We need the bright dish that surrounds a bare candle bulb on an adjustable table lamp and throws its light forward. Datum: the flange on which the dish's back rests.

- The flange is flat between 25 and 29 mm radius.
- In front, a ring 60 mm across and 1.5 mm thick clamps the dish to it. The ring's 43 mm collar passes through the dish and should centre it.
- The ring should sit sunk in the dish.
- Diameter 180 to 220 mm, depth 50 mm at most.
- It hangs at the end of a long arm, so no more than 0.2 kg.
- People take hold of the rim to aim the lamp: no sharp edge, and no flutter.
- Bulb up to 40 W; mirror finish. 600 a year.

The weight limit sets the sheet. At 200 mm across, 0.6 mm steel comes to about 0.17 kg, while 0.8 mm would come to 0.23 and break the limit.

DC01 steel is spun over a mandrel, polished and chromed to a mirror. At this number a press tool of that size would be hard to pay off, and a plain cone is easy to spin.

Thin sheet needs a stiff edge. The rim is rolled backward into a bead 3 mm across, which stiffens it. A roll of 209° would leave the cut edge at the very back of the bead, 1.7 mm off the cone, just where fingertips press. So the roll goes on to 270°, which turns the edge toward the cone's back, 0.9 mm off it and out of reach. Rolled further, the bead would all but close and trap plating solution, which later seeps out and stains the chrome. The last 61° of the roll add 4 g and keep the dish at about 0.17 kg.

The middle is a flat well 4 mm deep. It takes the clamping ring, which disappears below the cone, and its 43.5 mm hole fits the 43 mm collar with 0.25 mm all round. From the well a straight cone rises to the rim, 39.5 mm in front of the flat.

CAD program (CadQuery, mm):

```python
"""Reflector. Z points forward from the front face of the flat, 0.6 mm in front of the flange."""

import math

import cadquery as cq

DISH_R, DISH_H, DISH_T, DISH_HOLE, RIM_R = 100, 39.5, 0.6, 43.5, 1.5
WELL_R, WELL_H = 33.5, 4
BEND_R = 2


def polar(centre, radius, heading):
    """Point at a signed radius, to the right of a heading in degrees."""
    a = math.radians(heading)
    return (centre[0] + radius * math.sin(a), centre[1] - radius * math.cos(a))


def heading(p, q):
    return math.degrees(math.atan2(q[1] - p[1], q[0] - p[0]))


def bend_centre(corner, radius, a0, a1):
    half = math.radians((a1 - a0) / 2)
    return polar(corner, -radius / math.cos(half), (a0 + a1) / 2)


def arc_points(centre, radius, a0, a1):
    return [polar(centre, radius, a) for a in (a0, (a0 + a1) / 2, a1)]


# well, cone, and a bead rolled backward
foot, lip = (WELL_R - 1.5, 0), (WELL_R, WELL_H)
bead = (DISH_R - RIM_R, DISH_H - RIM_R)
bead_start = polar(bead, -RIM_R, 29)
wall, cone = heading(foot, lip), heading(lip, bead_start)

# centre, signed radius (positive turns left), first and last heading
foot_bend = (bend_centre(foot, BEND_R, 0, wall), BEND_R, 0, wall)
lip_bend = (bend_centre(lip, -BEND_R, wall, cone), -BEND_R, wall, cone)
bead_joint = (bead_start, 0, cone, 29)
bead_roll = (bead, -RIM_R, 29, 29 - 270)  # turns the cut edge toward the cone's back

profile = cq.Workplane("XZ").moveTo(DISH_HOLE / 2, 0)
for bend in (foot_bend, lip_bend):
    start, mid, end = arc_points(*bend)
    profile = profile.lineTo(*start).threePointArc(mid, end)
start, mid, end = arc_points(*bead_roll)
profile = profile.lineTo(*start).threePointArc(mid, end)

# back along the underside, one thickness away
under = [
    arc_points(centre, radius + DISH_T, a0, a1)
    for centre, radius, a0, a1 in (bead_roll, bead_joint, lip_bend, foot_bend)
]
(roll_start, roll_mid, roll_end), (_, joint_mid, joint_start) = under[:2]
profile = (
    profile.lineTo(*roll_end)
    .threePointArc(roll_mid, roll_start)
    .threePointArc(joint_mid, under[1][0])
)
for start, mid, end in under[2:]:
    profile = profile.lineTo(*end).threePointArc(mid, start)

result = (
    profile.lineTo(DISH_HOLE / 2, -DISH_T)
    .close()
    .revolve(360, (0, 0, 0), (0, 1, 0))
)
```
